At one end of a furnace-brazed aluminium condenser, refrigerant leaves ten flat tubes and must turn back into six others. We need the vessel that joins them. Design pressure is 25 bar, up to 75 °C, outdoors.

Origin at the middle of its axis, x toward the tubes, z along the axis, in mm:

- 16 flat tubes, 16 x 1.4 with round edges, at 9.3 pitch, centred on z = 0. Their ends stop at x = 3.
- End discs, 4 thick, centred on z = ±82, pushed in from the side away from the tubes. Half of each disc is 20 in diameter, the other half 17.5.
- Two side plates with 20.1 round cut-outs, and a sensor block with a 20.1 saddle, are brazed to its outside.

Brazing needs about 0.1 of play in all. Build rate: 3,000 condensers a year, one each.

A round vessel bears pressure best, and the neighbours call for 20 outside and about 17.6 inside. So this is 3003 aluminium tube, 20 x 1.2, which brazes well, sawn to 176 and slotted on a mill.

Sixteen slots of 16.1 x 1.5 take the flat tubes with 0.1 of play. They leave 7.8 of wall in each 9.3 pitch. The hoop stress there is 2.5 x 17.6 / (2 x 1.2) x 9.3 / 7.8 = 22 MPa. The furnace anneals the metal to a yield of about 40 MPa, so I count on that value and not on the harder delivered state.

For the discs, two cross slots 4.1 high cut through half the tube on the far side. A disc's larger half fills the slot and its smaller half closes the bore, so pressure cannot push it out endwise. The tube runs 4 past each slot to hold the disc.

The model, in CadQuery:

```python
"""Header. The tubes' slots open toward +x; the discs sit in cross slots on the other side."""

import cadquery as cq

HEADER_D = 20
HEADER_WALL = 1.2
HEADER_L = 176
TUBES = 16
TUBE_PITCH = 9.3
TUBE_W = 16
TUBE_T = 1.4
TUBE_Z = [(k - (TUBES - 1) / 2) * TUBE_PITCH for k in range(TUBES)]
DISC_T = 4
DISC_Z = 82
PLAY = 0.1  # in every brazed socket
discs = (-DISC_Z, DISC_Z)

tube_slots = (
    cq.Workplane("YZ")
    .pushPoints([(0, z) for z in TUBE_Z])
    .slot2D(TUBE_W + PLAY, TUBE_T + PLAY)
    .extrude(HEADER_D)
)
disc_slots = (
    cq.Workplane("XY")
    .pushPoints([(-HEADER_D, 0, z) for z in discs])
    .box(2 * HEADER_D, 2 * HEADER_D, DISC_T + PLAY)
)

header = (
    cq.Workplane("XY")
    .cylinder(HEADER_L, HEADER_D / 2)
    .faces(">Z")
    .workplane()
    .hole(HEADER_D - 2 * HEADER_WALL)
    .cut(tube_slots)
    .cut(disc_slots)
)

result = header
```
